Screwdriver bits with a round 4 mm shank sit in a round socket, so something must turn them. This part does it: it crosses the socket and bears on the flat of the bit's tail.

Take the bit's axis as datum. The bit's flat lies 0.98 mm from it, is 3.45 mm wide, and offers about 3.3 mm of length. The spindle shaft is hardened steel, 11 mm across at this place. Its ground cross hole is 3.5 mm in diameter, runs right through, and has its axis 1.7 mm from the bit's, on the flat's side and square to it. A spring slides over the shaft here, so nothing may stand out.

The torque is 1.45 N m at every screw and 2.9 N m at worst. The bit must slide in and out freely by hand. The part is never replaced in service. Quantity: 1,500 a year.

At 2.9 N m the bit bears on one half of its flat, with the resultant about 1.15 mm off centre: 2,900 / 1.15 = 2.5 kN. The pressure at the edge reaches 3 × 2,900 / (1.73² × 3.2) = 910 MPa. That calls for tool steel O1, hardened to 60 HRC.

The pin is turned from drill rod, hardened, ground round and only then ground flat: with over a third of its rim gone, it wouldn't roll true in a centreless grinder. Ground to 3.52 mm, it presses into the 3.5 mm hole and needs no other fixing.

The flat is cut 0.7 mm short of the pin's own axis. It therefore lies 1.0 mm from the bit's axis and leaves 0.02 mm for sliding. It is 3.2 mm wide along the bit, so a turn of 0.7° in the round hole would use up that play: a punch that holds the flat presses the pin in, past a gauge bit in the socket. The D that remains has 7.3 mm² of section, so even if one side took everything the shear would be 350 MPa.

At 8 mm long, the pin ends inside the 11 mm shaft. Both ends are chamfered 0.3 mm for pressing.

The part in FreeCAD (millimetres):

```python
"""Drive pin. A cross pin with a flat, which makes the socket's far end a D.

z is the pin's own axis, from one end; the bit's axis runs along x, at y = -1.7 and z = 4.
"""

import FreeCAD as App
import Part
from FreeCAD import Vector

EDGE = 0.3  # broken edges
PRESS = 0.02  # onto a pin that is pressed in
DRIVE_PIN_D = 3.5
DRIVE_PIN_L = 8
DRIVE_PIN_Y = 1.7
DRIVE_FLAT_Y = 1

DRIVE_PIN_FLAT = DRIVE_FLAT_Y - DRIVE_PIN_Y

d = DRIVE_PIN_D + PRESS
pin = Part.makeCylinder(d / 2, DRIVE_PIN_L)
pin = pin.makeChamfer(EDGE, [e for e in pin.Edges if isinstance(e.Curve, Part.Circle)])
# the seam goes to -y, where the flat removes it
pin = pin.rotated(Vector(0, 0, 0), Vector(0, 0, 1), -90)

flat = Part.makeBox(
    2 * DRIVE_PIN_D, DRIVE_PIN_D, DRIVE_PIN_L, Vector(-DRIVE_PIN_D, DRIVE_PIN_FLAT - DRIVE_PIN_D, 0)
)
result = pin.cut(flat).removeSplitter()
Part.show(result)
```
